- Lets the user press a switch inside a splash-proof power bank, and keeps water out of the hole.
- Datum: the hole's axis, with zero at the wall's inner face and outward positive.
- Hole 6.6 diameter, widening to 7.8 from +2.3; outer surface at +3.45.
- Switch knob on the axis at −1.25. It must not be touched at rest.
- The circuit board's edge lies at −1.3 beside the hole.
- Fitted from inside by hand.
- Pressed with a finger or a thin glove, outdoors at 0 to 40 °C.
- Quantity: 50,000 a year.

One piece can be seal, spring and push rod if it is rubber, so this is a grommet pressed in 70 Shore A silicone.

Its 7 mm body sits in the 6.6 mm hole, squeezed 0.2 mm all round. An 8.4 mm flange, 1 mm thick, stops it inside and clears the board's edge by 0.3 mm. A 7.4 mm head with a tapered edge is pushed through and snaps into the wider part of the hole.

The centre is a 3.2 mm stem that hangs in a 0.4 mm membrane, so it moves while the body stays still and tight. Its inner end stands at −1.1, which leaves 0.15 mm before the knob. Its outer end stands 1.3 mm above the button's face, so that a gloved finger finds it. The mould parts behind the flange, away from the sealing body.

The part in OpenSCAD (millimetres):

```openscad
// Button. A grommet of 70 Shore A with a membrane; the switch clicks after 0.6 of the stem's stroke, at about 3.5 N.

$fn = 96;

BOARD_X = -25;
SWITCH_ACROSS = 18.1;
SKIN_X = -49.9;
RECESS_X = -48.7;
WALL_X = -46.4;
BUTTON_TIP = BOARD_X - SWITCH_ACROSS - 2.2;
BUTTON_D = 6.6;
BUTTON_HEAD = 7.4;
BUTTON_STEM = 3.2;
BUTTON_PROUD = 1.3;

r = BUTTON_D / 2 + 0.2;
head = BUTTON_HEAD / 2;
stem = BUTTON_STEM / 2;
seat = WALL_X - RECESS_X;
face = WALL_X - SKIN_X;
tip = WALL_X - BUTTON_TIP;

module button() {
    rotate_extrude()
        polygon([
            [0, tip], [stem - 0.1, tip],
            [stem, face - 0.4], [r - 0.95, face - 0.4],
            [r - 0.9, -1], [head + 0.5, -1], [head + 0.5, 0], [r, 0],
            [r, seat], [head, seat], [head - 0.3, face],
            [stem + 0.2, face], [stem, face + BUTTON_PROUD], [0, face + BUTTON_PROUD]
        ]);
}

button();
```
